In a brushless alternator, a small exciter generates the current for the turning main field. Design the fixed iron core that carries its field coils: it surrounds an armature 130 mm in diameter and 45 mm long that turns at 1,500 rpm and must give 100 Hz, with a 0.5 mm air gap. The core is pressed into a 200 mm bore in a cast-iron end shield. Each pole carries a coil 12 mm high and 13.5 mm thick, over 0.5 mm of insulation. The end shield is closed behind the core, so the cooling air flows round the outside of the ring that holds it, not through it. 400 are needed a year.

100 Hz at 1,500 rpm takes 120 × 100 / 1,500 = 8 poles. The core is a stack of 90 stamped laminations, 0.5 mm thick, in M400-50A. At 400 sets that is 36,000 a year, enough for a stamping tool. Interlocks hold the stack together.

Each pole is 20 mm wide. Its flux splits both ways round the yoke, which therefore needs 10 mm; I make it 12. The shoes are 36 mm wide and keep the coils from moving inward. Between the shoe's back at radius 71 and the yoke at 88 there is 17 mm for the 12 mm coil, because its flat outer corners reach radius 87. As poles and yoke are one piece, the coils are wound in place.

The bore is 131 mm, for the 0.5 mm gap. The outside is ground to 200.08 mm, since a stamped stack is too uneven for a press fit that also sets the gap.

CAD program (build123d, mm):

```python
"""Exciter stator core."""

import math
from build123d import *

PX = (1, 0, 0)
PY = (0, 1, 0)
UP = (0, 0, 1)
PRESS = 0.04
EXCITER_L = 45
EXCITER_ROTOR_D = 130
EXCITER_D = 200
EXCITER_POLES = 8
EXCITER_POLE_W = 20
EXCITER_GAP = 0.5
EXCITER_COIL_R = 71


def point(location, x=0, y=0, z=0):
    return (location * Pos(x, y, z)).position


def way(location, direction):
    return point(location, *direction) - point(location)


def outline(*points):
    """A closed sketch through points (u, v); a third number rounds that corner."""
    spots, runs = [Vector(p[0], p[1]) for p in points], []
    for k, (p, spot) in enumerate(zip(points, spots)):
        back, on = (spots[k - 1] - spot).normalized(), (spots[(k + 1) % len(spots)] - spot).normalized()
        r, half = p[2] if len(p) > 2 else 0, math.radians(back.get_angle(on)) / 2
        runs.append([spot + back * (r / math.tan(half)), spot + (back + on).normalized() * (r / math.sin(half) - r), spot + on * (r / math.tan(half))] if r else [spot])
    edges = [Edge.make_three_point_arc(*run) for run in runs if len(run) == 3]
    edges += [Edge.make_line(a[-1], b[0]) for a, b in zip(runs, runs[1:] + runs[:1]) if (a[-1] - b[0]).length > 1e-6]
    return Face(Wire(edges))


def span(u0, u1, v0, v1, r=0):
    return outline((u0, v0, r), (u1, v0, r), (u1, v1, r), (u0, v1, r))


def disc(diameter, middle=(0, 0), bore=0):
    plane = Plane((*middle, 0))
    return Face(Wire.make_circle(diameter / 2, plane), [Wire.make_circle(bore / 2, plane)] if bore else [])


def around(sketch, count, start=0):
    return [Rot(0, 0, start + k * 360 / count) * sketch for k in range(count)]


def pad(sketch, axis, start, end, where=Location(), mode=Mode.ADD):
    """Extrudes sketches along an axis. Their u and v are y and z for X, x and z for Y, x and y for Z."""
    plane, direction = {"X": (Plane.YZ.offset(start), PX), "Y": (Plane.XZ.offset(-start), PY), "Z": (Plane.XY.offset(start), UP)}[axis]
    faces = [where * plane.location * face for face in (sketch if isinstance(sketch, list) else [sketch])]
    extrude(faces, amount=end - start, dir=way(where, direction), mode=mode)


def pocket(sketch, axis, start, end, where=Location()):
    pad(sketch, axis, start, end, where, Mode.SUBTRACT)


yoke = EXCITER_D / 2 - 12
with BuildPart() as core:
    pad(disc(EXCITER_D + 2 * PRESS, bore=2 * yoke), "X", 0, EXCITER_L)
    pad(around(span(EXCITER_COIL_R, yoke + 2, -EXCITER_POLE_W / 2, EXCITER_POLE_W / 2), EXCITER_POLES), "X", 0, EXCITER_L)
    pad(around(span(EXCITER_COIL_R - 12, EXCITER_COIL_R, -18, 18), EXCITER_POLES), "X", 0, EXCITER_L)
    pocket(disc(EXCITER_ROTOR_D + 2 * EXCITER_GAP), "X", 0, EXCITER_L)

result = core.part
```
